Suction head for a floor robot: it covers the roller brush, floats on the floor and passes dirt to a bin. Datum: floor z 0, x to the rear, y to the right.
- Roller: radius 20, axis at x 34, z 20, from y −75 to 77; its bearing plate fills y 78 to 80.4. To come out below, roller and plate first move 11.8 mm to the right, off the drive.
- Drive gearbox on the left face, y −78: a 14 mm boss on the roller's axis; 2.2 mm screws at (x 21, z 46) and (51, 39).
- The head swings 2° down and 5° up about x −12.1, z 35. The gearbox carries the left pivot; the right one is a 6.3 mm hole in a wall at y 97.3. A stop slot in that wall takes a 5 mm peg at x 34, z 32.
- Bin inlet: y −4 to 48, z 30 to 47.5, at x 70. A soft skirt bridges the gap.
- A removable guard closes the underside at z 6, by hooks at y −45 and 64 that catch at z 17.
- Chassis opening below z 19: x 4.6 to 65.4.
- 4,000 Pa suction; 50,000 a year.

The head's own weight presses the brush down, so the housing is a light ABS shell. Its vault has 2 mm walls and clears the roller by about 2 mm. The vault is open below, so at 4,000 Pa its sides bend inward. A strip 1 mm wide, held only at the crown, ends 36 mm below and 23 mm beside it, and takes 0.004 x (36² + 23²) / 2 = 3.7 N·mm there; over a section modulus of 2² / 6 = 0.67 mm³ that is 5.5 MPa, about an eighth of ABS's strength, so stiffness and moulding set the wall.

Behind the vault a throat leads up to a spout, 56 x 20 mm outside, which ends at x 66. That leaves 4 mm to the bin for the skirt to follow the float. The throat's two side walls have their outer faces at y −8 and 52, which makes them 2 mm thick like the rest; at 4 mm they would sink and take about four times as long to cool.

On the right a lever runs forward to a 6 mm journal, and a separate peg enters the stop slot. Both are cored, and a shoulder at the journal leaves 0.15 mm to the wall. On the left are a 14.2 mm hole for the gearbox's boss and two ribs with screw pilots. Four pads on the long sides give the guard's hooks their ledge at z 17. The main core draws downward; each end and the spout need a slide.

The model, in CadQuery:

```python
"""Roller housing."""

import math
import cadquery as cq

DRAFT = 0.7
PIN_DRAFT = 0.55
WALL = 2.2
FINE_PILOT = 1.8


def cos(angle):
    return math.cos(math.radians(angle))


def sin(angle):
    return math.sin(math.radians(angle))


def lean(height, angle=DRAFT):
    return height * math.tan(math.radians(angle))


def polar(radius, angle, at=(0, 0)):
    return at[0] + radius * cos(angle), at[1] + radius * sin(angle)


ROLLER_REACH = 48.5
WHEEL_R = 35
PIVOT_Z = WHEEL_R
WELL = (-65.8, 50.3, 99.5, 140)
ROLLER_X = 34
ROLLER_R = 20
ROLLER_SLOPE = -math.degrees(math.asin((PIVOT_Z - ROLLER_R) / ROLLER_REACH))
FLOAT_X = ROLLER_X - ROLLER_REACH * cos(ROLLER_SLOPE)
HOUSING_LEFT, HOUSING_RIGHT, HOUSING_Z, HOUSING_HALF = -78, 94.5, 6, 24
HOUSING_SCREWS = [(21, 46), (51, 39)]  # x, z
FLOAT_PEG_Z = 32
GUARD_HOOKS = (-45, 64)
GUARD_CATCH = 17
THROAT_Y, THROAT_Z, THROAT_X, THROAT_HALF, THROAT_LOW = 22, 37, 58.8, 26, 30
SPOUT_X = 66
SPOUT = (THROAT_HALF + 2, 10)


def outline(corners, radius):
    """A polygon with its top corners rounded."""
    return cq.Sketch().polygon([*corners, corners[0]]).vertices(">Y").fillet(radius)


def rect(width, height, radius=0):
    sketch = cq.Sketch().rect(width, height)
    return sketch.vertices().fillet(radius) if radius else sketch


def link(workplane, a, b, ra, rb):
    """Two circles and their outer tangents."""
    way = math.degrees(math.atan2(b[1] - a[1], b[0] - a[0]))
    turn = math.degrees(math.acos((ra - rb) / math.dist(a, b)))
    return (
        workplane.moveTo(*polar(ra, way + turn, a))
        .threePointArc(polar(ra, way + 180, a), polar(ra, way - turn, a))
        .lineTo(*polar(rb, way - turn, b))
        .threePointArc(polar(rb, way, b), polar(rb, way + turn, b))
        .close()
    )


def block(x0, x1, y0, y1, z0, z1, radius=0):
    """A box whose sides lean in by the draft from z0 up."""
    return (
        cq.Workplane("XY", origin=((x0 + x1) / 2, (y0 + y1) / 2, z0))
        .placeSketch(rect(x1 - x0, y1 - y0, radius))
        .extrude(z1 - z0, taper=DRAFT)
    )


def peg(x, z, diameter, y0, y1, angle=0):
    """A round pin along y, narrowing from y0 to y1."""
    return cq.Workplane("ZX", origin=(x, y0, z)).circle(diameter / 2).extrude(y1 - y0, taper=angle)


def housing_profile(wall):
    half, top = HOUSING_HALF - wall, ROLLER_R + HOUSING_HALF - 0.2 - wall
    tilt = lean(top - HOUSING_Z)
    return outline(
        [
            (ROLLER_X - half, HOUSING_Z),
            (ROLLER_X + half, HOUSING_Z),
            (ROLLER_X + half - tilt, top),
            (ROLLER_X - half + tilt, top),
        ],
        half - 0.8,
    )


def housing_room():
    room = (
        cq.Workplane("XZ")
        .placeSketch(housing_profile(2))
        .extrude(100, both=True)
        .intersect(block(0, 70, HOUSING_LEFT + 1.8, HOUSING_RIGHT - 1.8, HOUSING_Z, 50))
    )
    return room.union(
        block(ROLLER_X + 6, THROAT_X - 2, THROAT_Y - 28, THROAT_Y + 28, HOUSING_Z, THROAT_Z + 9.5, 2)
    )


def lever_side():
    return block(-60, 99, HOUSING_RIGHT - 2.7, 200, HOUSING_Z, 99)


shoulder = WELL[2] - WALL - 0.15
housing = (
    cq.Workplane("XZ", origin=(0, HOUSING_RIGHT, 0))
    .placeSketch(housing_profile(0))
    .extrude(HOUSING_RIGHT - HOUSING_LEFT)
    .union(block(ROLLER_X + 4, THROAT_X, THROAT_Y - 30, THROAT_Y + 30, HOUSING_Z, THROAT_Z + 11.5, 2))
)
spout = (
    cq.Workplane("YZ", origin=(THROAT_X - 1.5, THROAT_Y, THROAT_Z))
    .placeSketch(rect(2 * SPOUT[0], 2 * SPOUT[1], 5))
    .extrude(SPOUT_X - THROAT_X + 1.5, taper=DRAFT)
)
housing = housing.union(spout)

for y in GUARD_HOOKS:
    housing = housing.union(
        block(ROLLER_X - HOUSING_HALF - 0.9, ROLLER_X + HOUSING_HALF + 0.9, y - 5, y + 5, HOUSING_Z, GUARD_CATCH)
    )

for x, z in HOUSING_SCREWS:
    rib = outline([(x - 2.4, 28), (x + 2.4, 28), (x + 2.15, z + 2.2), (x - 2.15, z + 2.2)], 2)
    housing = housing.union(
        cq.Workplane("XZ", origin=(0, HOUSING_LEFT + 9, 0))
        .placeSketch(rib)
        .extrude(9)
        .intersect(block(0, 70, -90, HOUSING_LEFT + 8, 28, 55))
    )

lever = (
    link(
        cq.Workplane("XZ", origin=(0, HOUSING_RIGHT, 0)),
        (FLOAT_X, PIVOT_Z),
        (ROLLER_X - 16, PIVOT_Z - 7),
        5.5,
        8,
    )
    .extrude(3)
    .intersect(lever_side())
)
housing = (
    housing.union(lever)
    .union(peg(FLOAT_X, PIVOT_Z, 9, HOUSING_RIGHT, shoulder, DRAFT))
    .union(peg(FLOAT_X, PIVOT_Z, 6, shoulder, shoulder + 2.5))
    .union(peg(ROLLER_X, FLOAT_PEG_Z, 5.05, HOUSING_RIGHT, shoulder + 2.5, PIN_DRAFT))
)

throat_top = THROAT_Z + SPOUT[1] - 2
throat = (
    cq.Workplane("YZ", origin=(55, THROAT_Y, (THROAT_LOW + throat_top) / 2))
    .placeSketch(rect(2 * THROAT_HALF, throat_top - THROAT_LOW, 3))
    .extrude(SPOUT_X + 1 - 55, taper=-DRAFT)
)
peg_holes = (
    cq.Workplane("XZ", origin=(0, shoulder + 2.5, 0))
    .pushPoints([(FLOAT_X, PIVOT_Z), (ROLLER_X, FLOAT_PEG_Z)])
    .circle(2.4 / 2)
    .extrude(shoulder + 2.5 - HOUSING_RIGHT, taper=DRAFT)
)
housing = (
    housing.cut(housing_room())
    .cut(peg(ROLLER_X, ROLLER_R, 14.2, HOUSING_LEFT, HOUSING_LEFT + 3))
    .cut(throat)
    .cut(peg_holes)
)
for x, z in HOUSING_SCREWS:
    housing = housing.cut(peg(x, z, FINE_PILOT, HOUSING_LEFT, HOUSING_LEFT + 6, PIN_DRAFT))

result = housing
```
